- Job: the outer shell of a water-cooled robot welding torch neck. It carries the nozzle end from the torch body.
- Datum: the front face of the body's cap, on the neck's axis.
- Path: straight for 32.5 mm ahead of the datum, then 45 degrees at 80 mm radius, shared with the tubes inside, then 33 mm straight into the nozzle seat's socket (19.15 mm bore, 11 mm deep).
- Body: bores of 18.6 mm from the datum to 104.5 mm behind it. The cap's bore has a 0.5 mm chamfer in front and must stop at the datum.
- Rear: the tube ends at 108.5 mm. A bush enters there, 16.4 mm in diameter and 30 mm long, with a 17.5 mm flange that stops on the tube.
- Inside: an insulating sleeve of 16 mm.
- Load: 150 N sideways at the nozzle, giving 15 N m of twist and, 34.5 mm behind the datum, where the clamped barrel begins, 30 N m of bending.
- Spatter and heat; 500 a year.

The tube must be stiff, clean easily of spatter and take a bend of about four diameters. Stainless 304 tube, 19.05 x 1.4 mm, does this, and its 16.25 mm bore lets the 16 mm sleeve slide in.

From just behind the datum the tube is turned to 18.5 mm. The small step lies in the cap's chamfer and stops the cap, and the rest slides through the body's bores with 0.1 mm of play. The turned section has a modulus of 252 mm³, so 30 N m gives 120 MPa, and about 130 MPa with the twist. Annealed 304 yields at about 205 MPa.

The rear is bored to 16.5 mm over 30.5 mm, because the 16.4 mm bush doesn't enter the raw bore. That leaves a 1 mm wall.

Cutting, turning, boring and polishing come first, while the tube is straight. It is bent together with the tubes inside, which support it.

The model, in CadQuery:

```python
"""Outer tube."""

import math
import cadquery as cq

BEND_ANGLE = 45
BEND_RADIUS = 80
REAR_STRAIGHT = 32.5  # body's front face to the bend
FRONT_STRAIGHT = 110.5  # bend to the nozzle's face
EDGE = 0.3
LEAD_IN = 0.5
BRAZE_PLAY = 0.1  # on the diameter of every brazed or bonded socket
OUTER_D = 19.05  # 3/4 inch tube
OUTER_WALL, OUTER_SEAT_D = 1.4, 18.5  # turned down inside the body; the front cap stops on the step
OUTER_BORE = OUTER_D - 2 * OUTER_WALL
OUTER_SEAT_SOCKET = OUTER_SEAT_D + BRAZE_PLAY
NOZZLE_LENGTH = 76
COLLAR_LENGTH = 12.5
SEAT_SPIGOT = 27
SEAT_SOCKET_DEPTH = 11
SEAT_LENGTH = SEAT_SPIGOT + COLLAR_LENGTH
CAP_LENGTH = 24.5
FLANGE_LENGTH = 10  # of the body insulator: the black ring
BARREL_LENGTH = 51.5
RING_LENGTH = 18.5
OUTER_PROUD = 4
REAR_SHANK = 30  # bonded inside and outside
REAR_SOCKET, REAR_SOCKET_DEPTH = 16.5, REAR_SHANK + LEAD_IN  # bored in the outer tube, for the shank
SEAT_AT = NOZZLE_LENGTH - SEAT_SPIGOT
OUTER_AT = SEAT_AT + SEAT_LENGTH - SEAT_SOCKET_DEPTH
BARREL_X = CAP_LENGTH + FLANGE_LENGTH
RING_X = BARREL_X + BARREL_LENGTH
BODY_END = RING_X + RING_LENGTH
OUTER_END = BODY_END + OUTER_PROUD
SIN, COS = math.sin(math.radians(BEND_ANGLE)), math.cos(math.radians(BEND_ANGLE))


def cone(large, small, angle=118):
    """Length of a drill's cone between two diameters."""
    return (large - small) / 2 / math.tan(math.radians(angle / 2))


OUTER_STEP = [(OUTER_D, LEAD_IN - cone(OUTER_D, OUTER_SEAT_SOCKET, 90)), (OUTER_SEAT_D, LEAD_IN + BRAZE_PLAY / 2)]


def centre_line(station):
    """The point (x, z) of the nozzle's axis at a station, from the middle of the body's front face. A station is a distance back from the nozzle's face."""
    run = FRONT_STRAIGHT - station
    return -REAR_STRAIGHT - BEND_RADIUS * SIN - run * COS, -BEND_RADIUS * (1 - COS) - run * SIN


def neck_path(station, end):
    """The neck's centre line, from x = end forward to a station."""
    return (
        cq.Workplane("XZ")
        .moveTo(end, 0)
        .lineTo(-REAR_STRAIGHT, 0)
        .tangentArcPoint(centre_line(FRONT_STRAIGHT), relative=False)
        .lineTo(*centre_line(station))
    )


rear = cq.Workplane("YZ", origin=(OUTER_END, 0, 0))

turned = (
    cq.Workplane("XZ")
    .polyline(
        [(x, d / 2) for d, x in OUTER_STEP]
        + [(OUTER_END, OUTER_SEAT_D / 2), (OUTER_END, OUTER_D), (OUTER_STEP[0][1], OUTER_D)]
    )
    .close()
    .revolve(360, (0, 0, 0), (1, 0, 0))
)

tube = (
    rear.circle(OUTER_D / 2)
    .circle(OUTER_BORE / 2)
    .sweep(neck_path(OUTER_AT, OUTER_END))
    .cut(turned)
    .faces("<X or >X")
    .edges()
    .chamfer(EDGE)
    .copyWorkplane(rear)
    .pushPoints([(0, 0)])
    .cskHole(REAR_SOCKET, REAR_SOCKET + 2 * EDGE, 90, depth=REAR_SOCKET_DEPTH)
)

result = tube
```
